It holds a turntable's spindle in the cabinet's top plate. Datum: the top plate's upper face; heights in mm.

- Top plate: bore 130, 10 thick, four M10 threads on 205, one 6 mm dowel on the same circle.
- Upper bearing cup 95 x 17.5, standing on −19. Lower cup 75 x 15.5, hung under −126.
- Grease-retaining seal 72 x 8, −52 to −60.
- Upper cap, 170 across, seats at +12 with a 95 spigot. Its six M5 threads on 150 open downward.
- Lower cap seats at −146 with an 80 spigot 2.5 high; four M5 screws on 92.
- Spindle 52 to 60 thick. An M12 sensor looks at it at −99.
- Each bearing is greased from the front, through M6 nipples.
- Loads: 1.7 kN down, 1.5 kN sideways at +214, belt load 1.5 kN at −276.

60 a year, in a dusty spray booth.

A 230 mm flange on a 104 mm body would waste most of a bar: 51 kg of steel for a piece under 10 kg. Grey iron, sand-cast upright round one core, starts near the final shape and damps vibration. One pattern serves 60 a year.

Both cup seats lie in the one casting. They open at opposite ends, so for the second the casting is clocked true to the first, and they share an axis. The wall is 14.5 mm round the lower cup and 9.5 at its thinnest, beside the grease room. That room, 85 across and 33 deep, lies between upper cup and retainer. A 20 mm taper leads from the top plate's pilot into the body.

Side and belt load together pull the worst M10 screw with at most (1.5 × 214 + 1.5 × 276) / 205 = 3.6 kN. The upper cap's screw heads are sunk into the flange's underside, so the flange sits flat on the top plate. The sensor's hole gets a milled spot face for its nut.

The part in FreeCAD (millimetres):

```python
"""Bearing housing."""

import math
import FreeCAD as App
import Part
from FreeCAD import Vector

DOWEL_FREE = 6.2
CABINET_H = 314
TOP_T = 10
PAD_T = 12
FOOT_GAP = 28
GAP_UNDER_PLATE = 37
SPIGOT_FIT = 0.12
CUP_PRESS = 0.04
FLANGE_T = 14
UPPER_BEARING, LOWER_BEARING = (60, 95, 23, 17.5, 26, 8.6), (45, 75, 20, 15.5, 23, 7.3)  # ISO 355 32012 X and 32009 X: bore, outside, width, cup's width, rollers, their diameter
BEARING_SPAN = 107
PRELOAD_T = 4
RETAINER_SEAL = (55, 72, 8)
MAZE_H = 19
CAP_PCD = 150
CAP_COUNT = 6
HOUSING_D, HOUSING_PILOT, PILOT_L, HOUSING_TAPER, HOUSING_FLANGE, HOUSING_FLANGE_T = 104, 130, 12, 20, 230, 12
HOUSING_PCD, HOUSING_COUNT, HOUSING_DOWEL_ANGLE = 205, 4, 210
GREASE_ROOM, HOUSING_BORE, SPIGOT_SEAT = (85, 33), 66, (80, 3)  # diameter, depth
NIPPLE_ANGLE, NIPPLE_OFFSET, GREASE_THREAD = 270, 6, 9  # both nipples face the cabinet's front
LOWER_CAP_PCD = 92
G_QUARTER, G_EIGHTH = 13.157, 9.728  # ISO 228 pipe threads
SENSOR_ANGLE = 180
SENSOR_D = 12
SENSOR_RISE = 27
SENSOR_SPOT = (22, 1.5)
PITCH = {3: 0.5, 4: 0.7, 5: 0.8, 6: 1, 8: 1.25, 10: 1.5, 12: 1, 20: 1.5, G_EIGHTH: 0.907, G_QUARTER: 1.337}  # M12 and M20 are fine threads
TAP_DRILL = {3: 2.5, 4: 3.3, 5: 4.2, 6: 5, 8: 6.8, 10: 8.5, 12: 11, 20: 18.5, G_EIGHTH: 8.8, G_QUARTER: 11.8}
CLEAR = {4: 4.5, 5: 5.5, 6: 6.6, 8: 9, 10: 11}
M5_CBORE = (10, 5.5)
BLIND_THREAD = {5: 14, 6: 11, 8: 17, 10: 29}  # thread depth of the blind holes; the drill goes three pitches further
Z_BASE = FOOT_GAP + PAD_T
Z_TOP = Z_BASE + CABINET_H
Z_SEAT = Z_TOP + TOP_T
Z_FLANGE = Z_SEAT + GAP_UNDER_PLATE
Z_MAZE = Z_FLANGE - FLANGE_T
Z_UPPER_CUP = Z_MAZE - MAZE_H - UPPER_BEARING[2]
Z_RETAINER, Z_LOWER_CUP = Z_UPPER_CUP - GREASE_ROOM[1] - RETAINER_SEAL[2], Z_UPPER_CUP - BEARING_SPAN
Z_SENSOR = Z_LOWER_CUP + SENSOR_RISE
Z_HOUSING = Z_LOWER_CUP - LOWER_BEARING[2]  # the housing ends with the lower bearing's cone, so the spindle's tab washer and locknut below it stand free for a hook spanner


def polar(radius, angle):
    return radius * math.cos(math.radians(angle)), radius * math.sin(math.radians(angle))


def circle_of(pcd, count, start=0):
    return [polar(pcd / 2, start + 360 * k / count) for k in range(count)]


CAP_HOLES, HOUSING_HOLES = circle_of(CAP_PCD, CAP_COUNT), circle_of(HOUSING_PCD, HOUSING_COUNT)
HOUSING_DOWEL = polar(HOUSING_PCD / 2, HOUSING_DOWEL_ANGLE)
LOWER_CAP_HOLES = circle_of(LOWER_CAP_PCD, 4, 45)
GREASE_WAYS = [(Z_RETAINER + RETAINER_SEAL[2] + NIPPLE_OFFSET - Z_SEAT, GREASE_ROOM[0]), (Z_LOWER_CUP + PRELOAD_T + NIPPLE_OFFSET - Z_SEAT, HOUSING_BORE)]  # height on the housing, bore


def chamfered(points):
    """A closed outline; a third number chamfers that corner."""
    out = []
    for k, (a, b, *size) in enumerate(points):
        for other in (points[k - 1], points[(k + 1) % len(points)]) if size else ():
            far = math.hypot(other[0] - a, other[1] - b)
            out.append((a + (other[0] - a) * size[0] / far, b + (other[1] - b) * size[0] / far))
        if not size:
            out.append((a, b))
    return out


def section(points):
    """The face of a turned piece's half section: (radius, height[, chamfer])."""
    outline = [Vector(r, 0, z) for r, z in chamfered(points)]
    return Part.Face(Part.makePolygon(outline + outline[:1]))


def holes(places, d, z=0, depth=None, up=False, cbore=None, lead=0):
    """Holes from the face at z, downward or upward, through unless a depth is given; with a counterbore or a lead-in chamfer."""
    way = Vector(0, 0, 1 if up else -1)
    tools = []
    for x, y in places:
        place = Vector(x, y, z)
        tools.append(Part.makeCylinder(d / 2, depth or 50, place, way))
        if cbore:
            tools.append(Part.makeCylinder(cbore[0] / 2, cbore[1], place, way))
        if lead:
            tools.append(Part.makeCone(d / 2 + lead, d / 2, lead, place, way))
    return tools


def blind_threads(places, d, z=0, up=False):
    return (holes(places, d, z, BLIND_THREAD[d], up)
            + holes(places, TAP_DRILL[d], z, BLIND_THREAD[d] + 3 * PITCH[d], up))


def radial(angle, radius, z):
    """A place on a round wall and the direction inward."""
    x, y = polar(radius, angle)
    return Vector(x, y, z), Vector(-x, -y, 0)


body, pilot, upper, lower = HOUSING_D / 2, (HOUSING_PILOT - SPIGOT_FIT) / 2, (UPPER_BEARING[1] - CUP_PRESS) / 2, (LOWER_BEARING[1] - CUP_PRESS) / 2
room, seal, bore, spigot = (d / 2 for d in (GREASE_ROOM[0], RETAINER_SEAL[1], HOUSING_BORE, SPIGOT_SEAT[0]))
end, upper_cup, retainer, lower_cup = (z - Z_SEAT for z in (Z_HOUSING, Z_UPPER_CUP, Z_RETAINER, Z_LOWER_CUP))
housing = section([(body, end, 1), (body, -PILOT_L - HOUSING_TAPER), (pilot, -PILOT_L), (pilot, 0), (HOUSING_FLANGE / 2, 0, 1), (HOUSING_FLANGE / 2, HOUSING_FLANGE_T, 1), (upper, HOUSING_FLANGE_T, 1),
                   (upper, upper_cup), (room, upper_cup), (room, upper_cup - GREASE_ROOM[1]), (seal, upper_cup - GREASE_ROOM[1], 0.8), (seal, retainer), (bore, retainer),
                   (bore, lower_cup), (lower, lower_cup), (lower, end + SPIGOT_SEAT[1], 0.8), (spigot, end + SPIGOT_SEAT[1]), (spigot, end, 0.5)]).revolve(Vector(0, 0, 0), Vector(0, 0, 1), 360)

tools = holes(HOUSING_HOLES, CLEAR[10], up=True)
tools += holes([HOUSING_DOWEL], DOWEL_FREE, HOUSING_FLANGE_T, lead=0.5)
tools += holes(CAP_HOLES, CLEAR[5], up=True, cbore=M5_CBORE)
tools += blind_threads(LOWER_CAP_HOLES, 5, end, up=True)
for z, inside in GREASE_WAYS:
    place, inward = radial(NIPPLE_ANGLE, body, z)
    tools.append(Part.makeCylinder(6 / 2, GREASE_THREAD, place, inward))
    tools.append(Part.makeCylinder(TAP_DRILL[6] / 2, body - inside / 2 + 2, place, inward))
place, inward = radial(SENSOR_ANGLE, body, Z_SENSOR - Z_SEAT)
tools.append(Part.makeCylinder(SENSOR_SPOT[0] / 2, SENSOR_SPOT[1], place, inward))
tools.append(Part.makeCylinder(SENSOR_D / 2, body - bore + 2, place, inward))
for tool in tools:
    housing = housing.cut(tool)

result = housing.removeSplitter()
Part.show(result)
```
